This block holds a counting cassette in focus. Origin at its chamber; x to user, falling 30°; y up, square to x; z to microscope.

- Cassette: plate 3 thick, x -6 to 48.5, bottom y -15.5, front corner bevelled 16.5, sprung onto z 1.5.
- Cover: on z -1.8 from x -16; M3 at x/y -11.5/13.5, -11.5/-33.5, 53.5/4, 53.5/-33.5. The spring's bay in it, x 22.5 to 33.5, y -33 to -7, takes leaks from the slot down to the port.
- Heel guide: x -16 to -6.15, above y -20.4.
- Microscope: M24x1, shoulder z 11, over 18x1 glass.
- Sensors: stack 35.5x35 at 31.75/-10, z 2.8 to 6.6, M2.5 at 19/-22.5, 44.5/-22.5; sight at 31.5/-11, 36/-6.5, 40.5/-2, 19/-12, 19/-2.
- Rear, x -34: Ø4 push rod, 15 N, Ø8 bushes, y 27; Ø3 pin, y 13.5; bracket, M3 at y/z -20/±7.
- Below, y -38: chassis, M3 at x/z -20.5/±6, 47/5; Ø6 spout at 32/2.5.
- Housing window: x -36 to 60, z ±13, round a 2 mm seal; floor 19 above chamber, falling forward 9° more steeply than x.

15-35 °C; cassettes leak. 800 yearly.

Focus depends on the distance from the cassette's face to the microscope's shoulder, so one block carries both. In 6061 aluminium those 9.5 mm grow by 9.5 x 23e-6 x 20 K = 0.004 mm over the temperature range. Black anodising keeps stray light down.

A closed slot 3.3 mm wide and over 30 mm deep would need a long thin cutter. With the cover as its other side, it becomes a milled pocket 3.3 mm deep. The plate is sprung against the pocket's floor, so its 0.3 mm of play does not move the focus.

The microscope's bore and sensor bay, cut from the other side, leave 1 and 1.3 mm of metal behind the slot, pierced only where light must pass.

The rear stays 22 mm thick and rises to y 33, to hold the rod's bushes in one bore. The top edge follows the 9° floor, so spills run forward. A port in the cover's seat leads leaks to the spout.

The part in build123d (millimetres):

```python
"""Fixture."""

from math import cos, radians, sin, tan
from build123d import *

WELL_Z = 76
WELL_SLOPE = 9
PANEL_T = 0.2
POST_Z = 16
DRAIN = (32, -2.5)
SPOUT_D = 6
SPOUT_SEAT = 4
DRAIN_HOLE_L = 6.5
SHEET_T = 3
CHASSIS_TOP = POST_Z + SHEET_T
AXIS_Z, BARREL_Y = 57, 27
CASSETTE_T, CASSETTE_BACK, CASSETTE_FRONT, CASSETTE_LOW, CASSETTE_BEVEL, CASSETTE_R = 3, -6, 48.5, -15.5, 16.5, 4
FIXTURE_BACK, NOSE_FRONT, FIXTURE_FRONT, FIXTURE_HALF, NOSE_TOP, CORNER_R = -34, -16, 58, 11, 33, 3.5
FIXTURE_LOW, DATUM_Z, SEAT_Z, SLOT_PLAY, LEAD_IN = CHASSIS_TOP - AXIS_Z, CASSETTE_T / 2, -1.8, 0.15, 1
SLOT_BACK = CASSETTE_BACK - SLOT_PLAY
SLOT_FRONT = CASSETTE_FRONT + SLOT_PLAY
HEEL_LOW = -20.5
DATUM_LIP = (CASSETTE_BACK + 2, CASSETTE_FRONT - 2)
NOSE_R = 5.5
COVER_SCREWS = [(x, y) for x, top in ((-11.5, 13.5), (53.5, 4)) for y in (top, -33.5)]
FOOT_SCREWS, BRACKET_SCREWS, EDGE_HOLE_L = [(-20.5, -6), (-20.5, 6), (47, 5)], [(-20, -7), (-20, 7)], 7.5  # x, z and y, z
DOTS = [(31.5 + 4.5 * i, -11 + 4.5 * i) for i in range(3)]
SENSORS = [(19, -12), (19, -2)]
SENSOR_HOLE = 4.5
MASK_T = 2
SENSOR_BAY = (36.5, 36)
SENSOR_BAY_AT = (31.75, -10)
SENSOR_Z = 5
SENSOR_SCREWS = [(19, -22.5), (44.5, -22.5)]
SENSOR_FLOOR = SENSOR_Z - MASK_T - PANEL_T
PORT_D = 7
VIEW_D = 9
BORE_FLOOR = 2.5
BUSH_D = 8
GUIDE_Y = 13.5
GUIDE_D = 3
GUIDE_SEAT = 7
GLUE_PLAY = 0.1
NOSE_THREAD = (24, 1)
ALONG_X = Rot(0, 90, 0)
ALONG_Y = Rot(-90, 0, 0)
UP = (Align.CENTER, Align.CENTER, Align.MIN)


def slope(degrees):
    return tan(radians(degrees))


def polar(r, degrees):
    return r * cos(radians(degrees)), r * sin(radians(degrees))


def rounded(centre, size, radius):
    with BuildSketch() as outline:
        with Locations(centre):
            RectangleRounded(*size, radius)
    return outline.sketch


def turned(steps):
    """A round piece along z, from the diameter and height of each corner of its section."""
    with BuildPart() as body:
        with BuildSketch(Plane.XZ):
            Polygon(*[(d / 2, z) for d, z in steps], align=None)
        revolve(axis=Axis.Z)
    return body.part


def deck(x):
    """The fixture's top edge, flush with the floor of the well."""
    return x, WELL_Z - AXIS_Z - x * slope(WELL_SLOPE)


def fixture_outline():
    with BuildSketch() as outline:
        Polygon((FIXTURE_BACK, FIXTURE_LOW), (FIXTURE_FRONT, FIXTURE_LOW), deck(FIXTURE_FRONT), deck(NOSE_FRONT), (NOSE_FRONT, NOSE_TOP), (FIXTURE_BACK, NOSE_TOP), align=None)
        fillet(outline.vertices().sort_by_distance(deck(NOSE_FRONT))[0], NOSE_R)
    return outline.sketch


def cassette_outline(play, top):
    """The plate with its bevelled corner, which keys it in the slot."""
    back, front = CASSETTE_BACK - play, CASSETTE_FRONT + play
    with BuildSketch() as outline:
        Polygon((back, top), (back, CASSETTE_LOW), (front - CASSETTE_BEVEL + play, CASSETTE_LOW), (front, CASSETTE_LOW + CASSETTE_BEVEL - play), (front, top), align=None)
        fillet(outline.vertices().sort_by(Axis.Y)[:3], CASSETTE_R - play)
    return outline.sketch


def lead_in_line(start, end):
    """Half a millimetre outside the deck, where the point of the chamfer runs."""
    return [Vector(deck(x)) + polar(0.5, 90 - WELL_SLOPE) for x in (start, end)]


def lead_in(z, way, ends):
    """The chamfer along one lip of the slot, whose face at z is backed by metal toward way."""
    a, b = lead_in_line(*ends)
    with BuildPart() as chamfer_cut:
        for depth, half in ((LEAD_IN + 0.3, 0.2), (0, LEAD_IN + 0.5)):
            with BuildSketch(Plane.XY.offset(z + way * depth)):
                SlotCenterPoint((a + b) / 2, b, 2 * half)
        loft()
    return chamfer_cut.part


def heel_pocket():
    width, length = SLOT_BACK + 0.1 - NOSE_FRONT, NOSE_TOP - HEEL_LOW
    return rounded((NOSE_FRONT + width / 2, HEEL_LOW + length / 2), (width, length), CORNER_R)


FRONT_LIP = Vector(deck(SLOT_FRONT)) - (0, LEAD_IN)  # foot of the chamfer on the slot's front wall
PORT = (DRAIN[0], FIXTURE_LOW + SPOUT_SEAT + PORT_D / 2)  # joins the low corner of the spring's bay to the drain

with BuildPart() as block:
    extrude(fixture_outline(), FIXTURE_HALF, both=True)
    with Locations((NOSE_FRONT, 0, SEAT_Z)):  # seat of the cover
        Box(100, 100, FIXTURE_HALF, align=(Align.MIN, Align.CENTER, Align.MAX), mode=Mode.SUBTRACT)
    with BuildSketch(Plane.XY.offset(SEAT_Z)):
        add([cassette_outline(SLOT_PLAY, NOSE_TOP), heel_pocket()])
        with Locations((SLOT_BACK, CASSETTE_LOW)):
            Rectangle(CASSETTE_R, CASSETTE_R, align=(Align.MIN, Align.MIN))
        with Locations(FRONT_LIP):
            Polygon((0, 0), (3, 3), (0, 3), align=None)
        with Locations(PORT):
            Circle(PORT_D / 2)
    extrude(amount=DATUM_Z - SEAT_Z, mode=Mode.SUBTRACT)
    add(lead_in(DATUM_Z, 1, DATUM_LIP), mode=Mode.SUBTRACT)
    with Locations((0, 0, BORE_FLOOR)):
        Cylinder(NOSE_THREAD[0] / 2, FIXTURE_HALF, align=UP, mode=Mode.SUBTRACT)
    with BuildSketch(Plane.XY.offset(SENSOR_FLOOR)):
        add(rounded(SENSOR_BAY_AT, SENSOR_BAY, CORNER_R))
    extrude(amount=FIXTURE_HALF, mode=Mode.SUBTRACT)
    for places, d in (([(0, 0)], VIEW_D), (DOTS + SENSORS, SENSOR_HOLE), (COVER_SCREWS, 3), (SENSOR_SCREWS, 2.5)):
        with Locations(*places):
            Hole(d / 2)
    for y, d, depth in ((BARREL_Y, BUSH_D, NOSE_FRONT - FIXTURE_BACK + NOSE_R), (GUIDE_Y, GUIDE_D, GUIDE_SEAT + 1)):
        with Locations(Pos(FIXTURE_BACK, y) * ALONG_X):
            Cylinder(d / 2, depth, align=UP, mode=Mode.SUBTRACT)
    with Locations(*[Pos(FIXTURE_BACK, y, z) * ALONG_X for y, z in BRACKET_SCREWS], *[Pos(x, FIXTURE_LOW, z) * ALONG_Y for x, z in FOOT_SCREWS]):
        Cylinder(1.5, EDGE_HOLE_L, align=UP, mode=Mode.SUBTRACT)
    with Locations(Pos(DRAIN[0], FIXTURE_LOW, -DRAIN[1]) * ALONG_Y):
        d = SPOUT_D + GLUE_PLAY
        add(turned([(0, 0), (d, 0), (d, DRAIN_HOLE_L), (0, DRAIN_HOLE_L + d / 2 / slope(59))]), mode=Mode.SUBTRACT)

result = block.part
```
